Please design the upper housing of a toy controller shaped like a large brick. Datum: middle of the controller's underside, front toward -y, z up.

- The body below is 31.8 x 63.8 and ends at z 19.2. A locating rim of 29.2 x 61.2 rises to 19.8. From y 21 its side walls step down to z 17.2, and from y 27 to 16.2.
- The circuit board's top is at z 20.8. Board and body have 2.4 mm holes at (0, -5) and (0, 20).
- Two sockets, 13.2 wide and 6.6 high, stand on the board at x ±7.3 and open to the rear at y 31.9.
- A clear window 10.2 wide follows your skin from y -10.6 forward, down to z 20.9. It is put in from inside.
- A sounder lies under x 0, y 7 to 15.

Pupils build on your top face, at z 28.8: 8 mm grid, studs 4.9 x 1.8. Quantity: 40,000 a year.

Pupils press bricks on and pull them off all day, so I choose ABS, which keeps its stud grip, injection moulded with 1.2 mm walls and half a degree of draft.

Twenty studs fill the 4 x 6 grid except where the window lies. The front rolls down in a 9.6 mm radius, and the window opening, 10.4 mm wide, runs over it to a sill at z 20.8. Its rear edge leans back by 0.6 mm toward the inside, so that the window can swing in from below.

Two bosses of 4.4 mm reach down to the board at its holes. They clamp it, and their 1.76 mm bores take 2.2 mm tapping screws from underneath, so no screw shows. At the rear, skirts follow the body's steps. The socket mouths are 13.5 mm wide, which leaves a 1.1 mm web between them. They are open at the wall's lower edge and narrow upward, so the mould's core forms them and no slide is needed. Two 1 mm holes let the sound out.

The model, in CadQuery:

```python
"""Hub top."""

import math
import cadquery as cq

PITCH = 8
BRICK_H = 9.6
STUD_D, STUD_H = 4.9, 1.8
GRIP = 0.02  # interference a side on studs, axles and pins; the system holds their diameters within 0.02
CORNER_R = 0.6  # inside the housings, half their wall
DRAFT = 0.5  # on walls deeper than a plate
POST_D = PITCH - STUD_D + 2 * GRIP  # between the studs under a narrow brick
STUD_BORE = POST_D - 2 * GRIP  # a hollow stud grips a post or the system's bar
HUB_W, HUB_L, HUB_H = 31.8, 63.8, 3 * BRICK_H
SEAM = 2 * BRICK_H
HUB_EDGE_R, WALL = 1.4, 1.2
SKIRT_Y, SKIRT_DROP = 21, 3  # the white top reaches down beside the sockets
WINDOW_W = 10.4
WINDOW_Y = -10.5
WINDOW_SILL = 20.8
WINDOW_BORDER, PANEL_DEPTH, PORT_PANEL = 2.8, 0.15, (24, 22.5)  # sunk fields round the window, and beside the sockets from this y up to this z
SOUND_HOLES = [(0, 7), (0, 15)]
HUB_SCREWS, HUB_SCREW = [(0, -5), (0, 20)], (2.2, 8, 4.2, 1.8)  # d, length, head d, head height
BOARD_Z = SEAM + 0.6
BOARD_T = 1
PORT_X = 7.3
SOCKET = (13.2, 7.6, 6.6)


def sin(angle):
    return math.sin(math.radians(angle))


def cos(angle):
    return math.cos(math.radians(angle))


def tan(angle):
    return math.tan(math.radians(angle))


def grid(nx, ny, at=(0, 0)):
    return [(at[0] + (i - (nx - 1) / 2) * PITCH, at[1] + (j - (ny - 1) / 2) * PITCH) for i in range(nx) for j in range(ny)]


def block(w, l, z0, z1, at=(0, 0), draft=0):
    return cq.Workplane("XY", origin=(*at, z0)).rect(w, l).extrude(z1 - z0, taper=draft)


def posts(d, z0, z1, places, draft=0):
    """Round posts or holes, d across at z0 and narrowing by the draft toward z1."""
    h = abs(z1 - z0)
    plane = cq.Workplane("XY", origin=(0, 0, min(z0, z1))).pushPoints(places)
    if not draft:
        return plane.circle(d / 2).extrude(h)
    ends = [d / 2, d / 2 - h * tan(draft)][:: 1 if z1 > z0 else -1]
    return plane.eachpoint(cq.Solid.makeCone(*ends, h))


def hub_dome(inset):
    """The white top's skin, or what lies a depth inside it."""
    r, front, top = BRICK_H - inset, BRICK_H - HUB_L / 2, HUB_H - inset
    side_view = (
        cq.Workplane("YZ")
        .moveTo(HUB_L, SEAM)
        .lineTo(front - r, SEAM)
        .threePointArc((front - r * cos(45), SEAM + r * sin(45)), (front, top))
        .lineTo(HUB_L, top)
        .close()
        .extrude(HUB_W, both=True)
    )
    return (
        block(HUB_W - 2 * inset, HUB_L + 2, SEAM, HUB_H, (0, -1 - inset), DRAFT)
        .intersect(side_view)
        .edges()
        .filter(lambda e: abs(e.Center().x) > HUB_W / 3 and e.Center().z > SEAM + r / 3 and e.Center().y < HUB_L / 4)
        .fillet(CORNER_R if inset else HUB_EDGE_R)
    )


def window_plan(inset):
    return (
        cq.Sketch()
        .rect(WINDOW_W - 2 * inset, HUB_L)
        .vertices()
        .fillet(1.6 - inset)
        .reset()
        .moved(cq.Location((0, WINDOW_Y - inset - HUB_L / 2, 0)))
    )


def skirt(gap):
    """Side view: the seam falls in two steps toward the rear."""
    y, z = SKIRT_Y - gap, SEAM - SKIRT_DROP
    return [(y, SEAM), (y + 2, z + 1), (y + 5, z + 1), (y + 6, z), (HUB_L / 2, z), (HUB_L / 2, SEAM)]


rows = grid(4, 6)
places = [(x, y) for x, y in rows if abs(x) > PITCH or y > -PITCH]

top = hub_dome(0).cut(hub_dome(WALL))
for side in (-1, 1):
    top = top.union(
        cq.Workplane("YZ", origin=(side * (HUB_W / 2 - WALL), 0, 0)).polyline(skirt(0)).close().extrude(side * WALL)
    )
    top = top.cut(
        block(3 * PANEL_DEPTH, HUB_L, SEAM - SKIRT_DROP, PORT_PANEL[1], (side * HUB_W / 2, PORT_PANEL[0] + HUB_L / 2), DRAFT)
    )

top = top.cut(
    cq.Workplane("XY", origin=(0, 0, HUB_H - PANEL_DEPTH)).placeSketch(window_plan(-WINDOW_BORDER)).extrude(PANEL_DEPTH)
)
top = top.cut(
    cq.Workplane("XY", origin=(0, 0, WINDOW_SILL)).placeSketch(window_plan(0)).extrude(HUB_H + 1 - WINDOW_SILL)
)
top = top.cut(
    cq.Workplane("XY", origin=(0, 0, HUB_H))
    .placeSketch(window_plan(0), window_plan(0).moved(cq.Location((0, WALL / 2, -WALL))))
    .loft()
)  # lets the window swing in from inside

for side in (-1, 1):  # mouths of the sockets
    top = top.cut(
        block(SOCKET[0] + 0.3, 4, SEAM, BOARD_Z + BOARD_T + SOCKET[2] + 0.1, (side * PORT_X, HUB_L / 2), DRAFT)
    )

top = (
    top.union(posts(2 * HUB_SCREW[0], BOARD_Z + BOARD_T, HUB_H - WALL, HUB_SCREWS, -DRAFT))
    .cut(posts(0.8 * HUB_SCREW[0], BOARD_Z + BOARD_T, HUB_H - WALL, HUB_SCREWS))
    .cut(posts(1, HUB_H - WALL, HUB_H, SOUND_HOLES))
    .union(posts(STUD_D, HUB_H, HUB_H + STUD_H, places))
    .cut(posts(STUD_BORE, HUB_H + STUD_H, HUB_H, [p for p in places if p not in grid(2, 1, (0, PITCH / 2))], 2 * DRAFT))
)

result = top
```
